One rod carries both wheel clusters of a stair trolley and ties the frame's feet together. Measure from its middle.

It passes through two 16 mm upright tubes centred at 156 mm on each side, and must neither turn nor slide in them. Each cluster is 49 mm long, centred at 208.5 mm, and spins freely on the rod. It needs a 2 mm washer and 0.2 mm of play at each end, and must come off for service with hand tools. A plastic spacer on the rod, from each upright out to 181.3 mm, keeps the cluster and its inner washer from sliding inward. The spacer can be notched at the tube to clear whatever fixes the rod there. A cap on the cluster leaves room out to 248 mm. Bores can be made to suit, up to 12 mm.

Each cluster puts 192 N on the rod on level ground, and 415 N when it drops onto a stair. The trolley runs through wet and salted streets.

Yearly need: 50,000.

The rod bends most between the uprights: 415 N × 52.5 mm = 21,800 N mm. An 8 mm bar would see 433 MPa. At 10 mm it is 222, so I take 10 mm, 480 mm long.

To fix it, flat ears are pinched out of the bar on both sides of each upright once it is through. Their edges follow the tube, so they stop it both sliding and turning. They leave a section modulus of about 89 mm³, where the stress is 245 MPa. Pinching squeezes a 7.6 mm chord to 2.5 mm, which asks for a cold-heading steel. I choose 23MnB4, drawn, with a yield of at least 400 MPa.

Outside each cluster and its washer, 235.2 mm from the middle, an 8 mm groove takes a standard E-clip that levers off. It lies beyond the load, so its smaller diameter does no harm. The ends are chamfered 0.8 mm for threading through the frame. The finish is black zinc plate.

CAD program (CadQuery, mm):

```python
"""Axle."""

import cadquery as cq

PLAY = 0.2  # at each end of a cluster
TUBE_D = 16
TUBE_R = TUBE_D / 2
EAR_SPAN, EAR_ROOT, EAR_T = 1.4, 0.65, 0.25  # staked ears, in diameters of the bar
EAR_REACH = TUBE_R + 2  # from the tube's centre
THRUST_T = 2
CLIP_GROOVE_D = 8
CLIP_GROOVE_W = 1.05
UPRIGHT_X = 156
CLUSTER_X, CARRIER_H = 208.5, 24.5
AXLE_D = 10
AXLE_L = 480
AXLE_CHAMFER = 0.8
CLIP_X = CLUSTER_X + CARRIER_H + PLAY + THRUST_T


def staked(bar, d, tube_at):
    """A bar along z as set: ears pinched out of its flanks hug a tube at each end, so that it can neither slide nor turn."""
    dies = (
        cq.Sketch()
        .push([(0, -tube_at), (0, tube_at)])
        .rect(EAR_SPAN * d, 2 * EAR_REACH)
        .rect(EAR_ROOT * d, 2 * EAR_REACH, mode="s")
        .circle(TUBE_R, mode="s")
    )
    pinch = cq.Workplane("YZ").placeSketch(dies).extrude(d, both=True)
    ears = cq.Workplane("YZ").placeSketch(dies).extrude(EAR_T * d / 2, both=True)
    return bar.cut(pinch).union(ears)


set_ears = True

clip_z = CLIP_X + CLIP_GROOVE_W / 2
grooves = (
    cq.Workplane("XZ")
    .pushPoints([(AXLE_D / 2, -clip_z), (AXLE_D / 2, clip_z)])
    .rect(AXLE_D - CLIP_GROOVE_D, CLIP_GROOVE_W)
    .revolve(360, (0, 0, 0), (0, 1, 0))
)
axle = (
    cq.Workplane("XY")
    .cylinder(AXLE_L, AXLE_D / 2)
    .edges("%CIRCLE")
    .chamfer(AXLE_CHAMFER)
    .cut(grooves)
)

result = staked(axle, AXLE_D, UPRIGHT_X) if set_ears else axle
```
